In a handbrake lever, the thumb button sits at one end of a steel channel and the locking pawl near the other. Design the link between them. Datum: the lever's pivot; x along the lever, y up, z across from its middle plane. Positions are with the button out.

- Pawl tail: 4 mm thick, on the middle plane, with a 5 mm hole at x = 76.25, y = 32. It swings back 6.5 mm.
- Guide: a 4.4 mm hole in a tab from x = 303 to 305, at y = 26.5, z = 0.
- Button: an M4 × 0.7 thread from x = 339 to 349, on the guide's axis.
- Channel walls: inner faces at z = ±7.

The link works both ways, with up to 31 N. It is joined to the pawl before both go into the channel, and cannot be reached afterwards. Damp air. 30,000 a year.

One bent wire can be hook, link and screw at once. A 4 mm wire takes the M4 thread directly, with no end piece. It is 23MnB4, cut, bent and threaded, then zinc plated.

The hook crosses the pawl's hole and ends 2.5 mm beyond its face. From there the wire runs beside the pawl at z = -4.7, which leaves 0.7 mm to the pawl and 0.3 mm to the channel's wall. That wall also keeps the hook from slipping out, so no clip is needed.

Between x = 240 and 280 the wire steps down and in, to the guide's axis. The offset is 7.2 mm, so 31 N bends it with 223 Nmm, or 36 MPa in a 4 mm wire. The bends have a centreline radius of 4 mm.

The last 11 mm are threaded, and 8.5 mm of that sits in the button.

CAD program (CadQuery, mm):

```python
"""Release rod."""

import cadquery as cq

PLATE = 4
BUTTON_Y = 26.5
PAWL_AT = (73, 12.5)
TRAVEL = 6.5  # of the button
HOOK_AT = (PAWL_AT[0] + TRAVEL / 2, 32)
WIRE_D, HOOK_Z, WIRE_END = 4, 4.7, 347.5
JOG_FROM, JOG_TO, WIRE_BEND_R = 240, 280, 4
RELEASE_PATH = [(*HOOK_AT, PLATE / 2 + 2.5), (*HOOK_AT, -HOOK_Z), (JOG_FROM, HOOK_AT[1], -HOOK_Z), (JOG_TO, BUTTON_Y, 0), (WIRE_END, BUTTON_Y, 0)]

path = cq.Wire.makePolygon([cq.Vector(*p) for p in RELEASE_PATH]).fillet(WIRE_BEND_R)
rod = cq.Workplane("XY", origin=RELEASE_PATH[0]).circle(WIRE_D / 2).sweep(path)

result = rod
```
